A presser foot's sole hangs on two stubs of its shank. We need one spring that keeps it there, stops rattle and brings it level after rocking 15° either way.

Measure from the stubs' axis and the middle plane. The stubs reach from 4.35 to 7 mm each side, with flats 0.6 mm above the axis that rise 6.5° backwards. The sole has a passage on each side, open to 6.2 mm out, whose roof holds the spring down 6.5 mm behind the axis and 1.58 mm above it. Its floor climbs towards the stub and ends just behind it, about 0.6 mm above the axis, to lift the spring's legs on their way in. At the heel the spring rests 12.8 mm back and 1.23 mm below the axis. A lip 0.5 mm high stands 13 mm back, and a rib 7 mm wide ends 10.3 mm back.

Press each stub with 1 to 3 N over the whole swing. The spring goes in from the heel, by hand, without tools. Quantity: 60,000 a year.

One U-shaped strip does all three jobs: two legs press on the stubs, and the web joining them sits between the rib and the lip. It is stamped in a progressive die from tempered carbon steel, 0.25 mm thick, then tumbled and blackened.

The legs are 1.55 mm wide and the spring 12 mm overall, leaving at least 0.2 mm each side. A 30° hump of 2 mm radius bears on the roof. That is the fitted shape; the die bends it 6° further, so the stubs lift each leg by about 0.65 mm. With a 6.5 mm arm and a 6 mm back span, this gives 1.5 N and about 600 MPa. At the end of the swing the flat's rear edge lifts the leg on a 5.7 mm arm, and I estimate 2.6 N and 920 MPa. As the web passes over the lip, the stress reaches about 1,100 MPa, which rules out ordinary stainless strip.

The tips turn up 30°, so they ride over the stubs as the spring is pushed in. Their 1 mm bend radius is four thicknesses, which tempered strip can take.

CAD program (OpenSCAD, mm):

```openscad
// Hinge spring in its fitted shape, drawn upside down with its back level;
// x runs forward from the start of the hump.

$fn = 96;

STRIP = 0.25;
SPRING_HALF = 6;
LEG_W = 1.55;
WEB_W = 2.6;
HUMP_R = 2;
BACK_L = 6;
LEG_L = 7.4;
BACK_SLOPE = 23.5;
LEG_SLOPE = 6.5;
// the upturned tips lead the legs onto the stubs
TIP_L = 0.7;
TIP_R = 1;
TIP_BEND = 30;
SPRING_BEND = BACK_SLOPE + LEG_SLOPE;

eps = 0.01;
lap = 1;     // the legs run this far into the back
steps = 16;  // facets of each bend

hump_r = HUMP_R + STRIP;
leg_x = hump_r * sin(SPRING_BEND);
leg_z = hump_r * (1 - cos(SPRING_BEND));
end_x = leg_x + LEG_L * cos(SPRING_BEND);
end_z = leg_z + LEG_L * sin(SPRING_BEND);
tip_slope = SPRING_BEND - TIP_BEND;
tip_x = end_x + TIP_R * (sin(SPRING_BEND) - sin(tip_slope));
tip_z = end_z + TIP_R * (cos(tip_slope) - cos(SPRING_BEND));
front = tip_x + TIP_L;

// The underside of the strip from back to tip, as [x, z, slope]
underside = concat(
    [[-BACK_L - eps, 0, 0]],
    // The legs bend upward from the back
    [for (i = [0:steps])
        let (a = SPRING_BEND * i / steps)
        [hump_r * sin(a), hump_r * (1 - cos(a)), a]],
    // The tips bend back downward
    [for (i = [0:steps])
        let (a = SPRING_BEND - TIP_BEND * i / steps)
        [end_x + TIP_R * (sin(SPRING_BEND) - sin(a)),
         end_z + TIP_R * (cos(a) - cos(SPRING_BEND)), a]],
    [[front + eps, tip_z, tip_slope]]
);

// The bent strip seen from the side
module side_profile() {
    last = len(underside) - 1;
    polygon(concat(
        [for (p = underside) [p[0], p[1]]],
        [for (i = [last:-1:0])
            let (p = underside[i])
            [p[0] - STRIP * sin(p[2]), p[1] + STRIP * cos(p[2])]]
    ));
}

// A bar running forward from x = 0, with both corners there rounded
module round_end(length, width, r) {
    hull() {
        for (side = [-1, 1])
            translate([r, side * (width / 2 - r)])
                circle(r = r);
        translate([r, -width / 2])
            square([length - r, width]);
    }
}

module plan() {
    // The flat back, open between the legs
    difference() {
        translate([-BACK_L, 0])
            round_end(BACK_L, 2 * SPRING_HALF, 0.4);
        translate([WEB_W - BACK_L, 0])
            round_end(BACK_L, 2 * (SPRING_HALF - LEG_W), 0.5);
    }

    // The legs, rounded at their tips
    for (side = [-1, 1])
        translate([front, side * (SPRING_HALF - LEG_W / 2)])
            mirror([1, 0])
                round_end(front + lap, LEG_W, 0.6);
}

intersection() {
    rotate([90, 0, 0])
        linear_extrude(height = 2 * (SPRING_HALF + eps), center = true)
            side_profile();
    translate([0, 0, -eps])
        linear_extrude(height = tip_z + STRIP + 2 * eps)
            plan();
}
```
